Please design the piece that keeps a motor's front bearing from moving back out of its seat. The bearing's outer ring is 52 mm across and stands 0.2 mm proud of the hub around it. Three M4 threads, 8.5 mm deep, wait in the hub at radius 34 mm, 120° apart, on bosses that end at radius 41.

The inner ring, 33.6 mm across, and a 31 mm shaft collar turn inside at 3,000 rpm and must not be touched. Live end turns of the winding begin 6.5 mm behind the bearing's face, so nothing, fastener heads included, may come that far. The shaft can be pushed inward with 200 N. Temperature is about 120 °C, in a closed, dry space. One per motor, 1,200 a year.

A flat ring does this job. I laser-cut it from 4.76 mm S355 plate, then drill and countersink it in a jig and zinc-plate it.

The 45 mm bore covers the outer ring's face from radius 22.5 outward and stays 5.7 mm clear of the inner ring. The outside is 80 mm, which leaves 1.5 mm beyond the countersinks and stays on the bosses.

The heads have to be sunk. A 4 mm cap head on this plate would reach 8.8 mm behind the bearing, into the winding. With 9 mm countersinks everything ends at 4.76 mm.

Because the bearing stands proud, the screws clamp the ring and not just the hub. At 0.8 N m each M4 pulls about 1 kN. Even if the plate tips onto its rim at radius 40, the ring gets about 6/16 of the 3 kN, or 1.1 kN, against a 200 N push.

CAD program (FreeCAD, mm):

```python
"""Bearing retainer."""

import math

import FreeCAD as App
import Part
from FreeCAD import Vector

RETAINER_D, RETAINER_ID, RETAINER_T = 80, 45, 4.76
RETAINER_R, RETAINER_SCREWS, RETAINER_FIRST, RETAINER_CSK = 34, 3, 90, 9
M4_CLEAR = 4.5

retainer = Part.makeCylinder(RETAINER_D / 2, RETAINER_T)
retainer = retainer.cut(Part.makeCylinder(RETAINER_ID / 2, RETAINER_T))

# 90 degree countersink: as deep as the radius shrinks
csk_depth = (RETAINER_CSK - M4_CLEAR) / 2
for i in range(RETAINER_SCREWS):
    angle = math.radians(-RETAINER_FIRST + i * 360 / RETAINER_SCREWS)
    x, y = RETAINER_R * math.cos(angle), RETAINER_R * math.sin(angle)
    hole = Part.makeCylinder(M4_CLEAR / 2, RETAINER_T, Vector(x, y, 0))
    sink = Part.makeCone(M4_CLEAR / 2, RETAINER_CSK / 2, csk_depth, Vector(x, y, RETAINER_T - csk_depth))
    retainer = retainer.cut(hole).cut(sink)

result = retainer
Part.show(result)
```
